This is the right-hand side plate of a robot's forearm. Its inner face stands 39 mm from the arm's mid-plane, and the next link's plate begins at 53 mm, so leave at least 1 mm to run. Positions are (forward, along the arm) from the elbow axis, in mm:

- (0, 0): 12 mm elbow shaft
- (-11, 300): wrist bearing, 12 x 28 x 8, fitted from inside
- (-28, -78): 10 mm bush for the drive's pin
- (-26, 203): cross-piece with a 9.95 mm spigot, 4 mm long, and an M6 screw from outside
- (0, 228) and (0, 240): M5 screws from outside into the wrist motor's bracket
- (0, 219) and (0, 249): the bracket's 4 mm dowels, standing out 6 mm
- (-28, 273) and (-19, 258): M3 screws of a gear guard, from inside

The drive's pin pushes with up to 540 N, at most 83 mm off the elbow. Weight here costs shoulder torque. Five a year.

Nearly everything mounts from the inner face, so one milling set-up there fixes all the positions that matter. The outline is cut first from 12 mm 6061-T6 plate. It is 50 mm wide and 417 mm long, with a round end about the wrist.

The thickness comes from the wrist bearing: an 8 mm seat of 27.98 mm diameter and a 4 mm lip behind it with a 24 mm hole. It also leaves 2 mm to the next link.

Between elbow and wrist a pocket 8 mm deep and 38 mm wide leaves a 4 mm floor and 6 mm rims. It saves about 125 g.

The dowel holes are reamed to 4.02 mm, so the motor bracket slips on and the gear centres repeat after service. The guard's threads are blind, 7 mm deep.

The pin's load gives 540 N x 83 mm = 45 N m at the elbow hole. The stress there is about 13 MPa, so stiffness and seats set the section, not strength.

The part in CadQuery (millimetres):

```python
"""Right forearm bar.

The origin is on the elbow axis, in the outer face; the inner face is on top, at z = 12, and y runs along the arm.
Positions are entered with x forward, as in the brief; the last line mirrors the part, so that its x points backward.
"""

import math
import cadquery as cq

PITCH = {3: 0.5, 4: 0.7, 5: 0.8, 6: 1, 8: 1.25, 10: 1.5}  # ISO metric coarse
CLEAR = {3: 3.4, 4: 4.5, 5: 5.5, 6: 6.6, 8: 9, 10: 11}  # ISO 273, medium
DOWEL_D = 4
DOWEL_L = 12
DOWEL_SLIP = DOWEL_D + 0.02
LEAD, EASE = 0.5, 0.3  # lead-in chamfers, and those of small holes and edges
JOURNAL, BEARING_D, RACE = 12, 28, 8  # bearing 6001
SEAT = BEARING_D - 0.02
LIP_D = 24
BUSH_WALL = 1  # ISO 3547 flanged bushes
MODULE = 1
FOREARM_L = 300
BAR_T, POCKET = 12, 8
FOREARM_W, FOREARM_V, FOREARM_BACK, FOREARM_TAIL = 50, -11, 92, (-28, -78)
FOREARM_SPACER = (-26, 203)
FOREARM_POCKET = (46, 168, 19)
SPIGOT_D = 10
SPIGOT_L = 4
PIN_D = 8
PIN_BUSH = PIN_D + 2 * BUSH_WALL
WRIST_TEETH, WRIST_PINION_TEETH = 44, 20
WRIST_CENTRES = MODULE * (WRIST_TEETH + WRIST_PINION_TEETH) / 2
WORM_W = FOREARM_L - math.sqrt(WRIST_CENTRES**2 - FOREARM_V**2)
SADDLE_SCREWS = (-42, -30)
SADDLE_DOWELS = (-51, -21)
WRIST_GUARD_SCREWS, GUARD_TAP = [(-28, 273), (-19, 258)], 7  # forward and along the arm, from the elbow axis; depth of thread


def cut_round(body, points, section):
    """Cut a half section (radius, z), revolved about z, into the top face at each point."""
    tool = cq.Workplane("XZ").polyline(section).close().revolve(360, (0, 0, 0), (0, 1, 0))
    for x, y in points:
        body = body.cut(tool.translate((x, y, BAR_T)))
    return body


def core_depth(size, depth):
    """How deep the tap drill's full diameter goes under a thread."""
    return depth + 2 * PITCH[size]


def tapped(body, points, size, depth):
    """Blind threads at their major diameter, with the tap drill's hole and point under them."""
    core, deep = (size - PITCH[size]) / 2, core_depth(size, depth)
    return cut_round(body, points, [(0, 0), (0, -deep - 0.6 * core), (core, -deep), (core, -depth), (size / 2, -depth), (size / 2, 0)])


def reamed(body, points, d, depth):
    """Blind reamed holes, with the drill's hole and point under them."""
    core, deep = d / 2 - 0.1, depth + 0.5
    return cut_round(
        body,
        points,
        [(0, 0), (0, -deep - 0.6 * core), (core, -deep), (core, -depth), (d / 2, -depth), (d / 2, -EASE), (d / 2 + EASE, 0)],
    )


DOWEL_HOLE = DOWEL_L / 2 + LEAD
WRIST_AT = (FOREARM_V, FOREARM_L)
SADDLE_HOLES, BAR_DOWELS = ([(0, WORM_W + w) for w in ws] for ws in (SADDLE_SCREWS, SADDLE_DOWELS))


def forearm_blank():
    v0, v1, tip = FOREARM_V - FOREARM_W / 2, FOREARM_V + FOREARM_W / 2, FOREARM_L + FOREARM_W / 2
    return (
        cq.Workplane("XY")
        .moveTo(v0, -FOREARM_BACK)
        .lineTo(v1, -FOREARM_BACK)
        .lineTo(v1, FOREARM_L)
        .threePointArc((FOREARM_V, tip), (v0, FOREARM_L))
        .close()
        .extrude(BAR_T)
        .edges("|Z")
        .edges("<Y")
        .fillet(2)
    )


def forearm_bar(holes, d):
    w0, w1, r = FOREARM_POCKET
    return (
        forearm_blank()
        .faces(">Z")
        .workplane(origin=(0, 0, 0))
        .pushPoints([(FOREARM_V, (w0 + w1) / 2)])
        .slot2D(w1 - w0 + 2 * r, 2 * r, 90)
        .cutBlind(-POCKET)
        # elbow journal
        .pushPoints([(0, 0)])
        .cskHole(JOURNAL, JOURNAL + 2 * LEAD, 90)
        # a 6001 seat, with a lip behind the outer ring
        .pushPoints([WRIST_AT])
        .cskHole(SEAT, SEAT + 2 * LEAD, 90, RACE)
        .pushPoints([WRIST_AT])
        .hole(LIP_D)
        # tail pin's bush
        .pushPoints([FOREARM_TAIL])
        .cskHole(PIN_BUSH, PIN_BUSH + 2 * EASE, 90)
        # spacer's spigot and screw
        .pushPoints([FOREARM_SPACER])
        .cskHole(SPIGOT_D, SPIGOT_D + 2 * EASE, 90, SPIGOT_L + LEAD)
        .pushPoints([FOREARM_SPACER])
        .hole(CLEAR[6])
        # saddle screws
        .pushPoints(holes)
        .hole(d)
    )


part = forearm_bar(SADDLE_HOLES, CLEAR[5])
part = reamed(part, BAR_DOWELS, DOWEL_SLIP, DOWEL_HOLE)
part = tapped(part, WRIST_GUARD_SCREWS, 3, GUARD_TAP)

result = part.mirror("YZ")
```
